Live parts of a 115 V parts washer need a splash-tight cover on a flat steel wall. It must pass, wired, through an opening of 158 x 52 mm. Four M4 studs on the wall form a rectangle of 127 x 37 mm; a 3 mm foam seal inside them is to be squeezed to 2 mm. From the studs' centre, seen from the wall, an earth stud stands 44 mm to the left and 10 mm up, and a gland with a 24 mm nut 20 mm to the left; both must lie inside. The front takes a rocker switch (cut-out 22 x 30 mm, 27 mm deep with tabs) and an M12 fuse holder, 27 mm deep; the mains cord enters at the left through an M16 gland 25 mm long. Annual need: 3,000.

Splash-tightness favours a cup without seams, open only toward the wall. I mould it in ABS V0, which insulates and resists flame; 3,000 a year carry a simple mould.

- The cup is 112 x 42 mm and 52 mm deep, with 2 mm walls and 1 degree of draft. That leaves wiring room behind the switch.
- A 3 mm flange, 138 x 48 mm, passes the opening. Its ears put the screws outside the seal, so no screw hole leads to live parts.
- Four feet, 8 mm wide and 2 mm high, stand on the wall and set the foam's squeeze.
- The front has a 22 x 30 mm cut-out and a 12.3 mm hole, 30 mm apart, both formed in the direction of pull.
- The cord's 16.3 mm hole is in the left side and needs the mould's only slide.
- Edges at the front are rounded 3 mm outside and 1 mm inside, so the wall stays even.

CAD program (OpenSCAD, mm):

```openscad
// Switch box. Seamless cup, sealed on the steel wall; four feet stop the squeeze, and the wall's studs stand outside the seal.
// The origin is the studs' centre, on the flange's face; the wall lies at z = 2, and the front points to -z.
// Seen from the wall, x runs to the right and y up.

$fn = 96;
eps = 0.01;

M4_CLEAR = 4.5;
GASKET_GAP = 2;
GASKET_STOP_D = 8;
BOX_W = 112;
BOX_H = 42;
BOX_D = 52;
BOX_R = 5;
BOX_WALL = 2;
DRAFT = 1;
BOX_EAR = 13;
BOX_LIP = 3;
BOX_FLANGE = 3;
BOX_HOLES = [for (x = [-1, 1], y = [-1, 1]) [x * 127 / 2, y * 37 / 2, 0]];
SWITCH_U = 34;
SWITCH_W = 22;
SWITCH_H = 30;
GLAND_HOLE = 16.3;
FUSE_U = 4;
FUSE_HOLE = 12.3;
CORD_OUT = 33;
SWITCH_SEAT = [SWITCH_U, 0, -BOX_D];
FUSE_SEAT = [FUSE_U, 0, -BOX_D];
CORD_SEAT = [CORD_OUT * tan(DRAFT) - BOX_W / 2, 0, -CORD_OUT];

function arc(centre, r, from, to, n = 24) =
    [for (i = [0 : n]) let (a = from + (to - from) * i / n) centre + r * [cos(a), sin(a)]];

// A rounded block whose corners are turned from a half profile.
module rounded_block(w, h, r) {
    hull()
        for (x = [-1, 1], y = [-1, 1])
            translate([x * (w / 2 - r), y * (h / 2 - r), 0])
                rotate_extrude()
                    children();
}

// The switch box's drafted outside, or the room in it.
module box_form(inset, over = 0) {
    r = BOX_R - inset;
    depth = BOX_D - inset;
    f = 1.5 * BOX_WALL - inset;
    centre = [r - (depth - f) * tan(DRAFT) - f / cos(DRAFT), f - depth];
    rounded_block(BOX_W - 2 * inset, BOX_H - 2 * inset, r)
        polygon(concat(
            [[0, over], [r + over * tan(DRAFT), over]],
            arc(centre, f, -DRAFT, -90),
            [[0, -depth]]
        ));
}

module flange() {
    rounded_block(BOX_W + 2 * BOX_EAR, BOX_H + 2 * BOX_LIP, BOX_R)
        polygon([
            [0, 0],
            [BOX_R, 0],
            [BOX_R - BOX_FLANGE * tan(DRAFT), -BOX_FLANGE],
            [0, -BOX_FLANGE]
        ]);
}

// The fillet between the box's outside and the flange, in convex layers.
module flange_fillet() {
    f = BOX_WALL / 2;
    z = -BOX_FLANGE - f;
    top = -BOX_FLANGE / 2;
    curve = arc([BOX_R + z * tan(DRAFT) + f / cos(DRAFT), z], f, 180 - DRAFT, 90);
    // The lowest point sinks into the wall.
    p = [for (i = [0 : len(curve) - 1]) curve[i] - [i == 0 ? eps : 0, 0]];
    for (i = [0 : len(p) - 2])
        rounded_block(BOX_W, BOX_H, BOX_R)
            polygon([[0, p[i][1]], p[i], p[i + 1], [p[i + 1][0], top], [0, top]]);
}

module gasket_stop() {
    r = GASKET_STOP_D / 2;
    f = BOX_WALL / 4;
    rotate_extrude()
        polygon(concat(
            [[0, -BOX_FLANGE / 2], [r + f, -BOX_FLANGE / 2]],
            arc([r + f, f], f, 270, 180),
            [[r, GASKET_GAP], [0, GASKET_GAP]]
        ));
}

difference() {
    union() {
        difference() {
            union() {
                flange();
                box_form(0);
                flange_fillet();
            }
            box_form(BOX_WALL, eps);
        }
        for (p = BOX_HOLES)
            translate(p)
                gasket_stop();
    }
    for (p = BOX_HOLES)
        translate(p + [0, 0, -BOX_FLANGE - 1])
            cylinder(d = M4_CLEAR, h = BOX_FLANGE + GASKET_GAP + 2);
    translate(CORD_SEAT)
        rotate([0, -90, 0])
            cylinder(d = GLAND_HOLE, h = 4 * BOX_WALL, center = true);
    translate(FUSE_SEAT)
        cylinder(d = FUSE_HOLE, h = 2 * (BOX_WALL + eps), center = true);
    translate(SWITCH_SEAT)
        cube([SWITCH_W, SWITCH_H, 2 * (BOX_WALL + eps)], center = true);
}
```
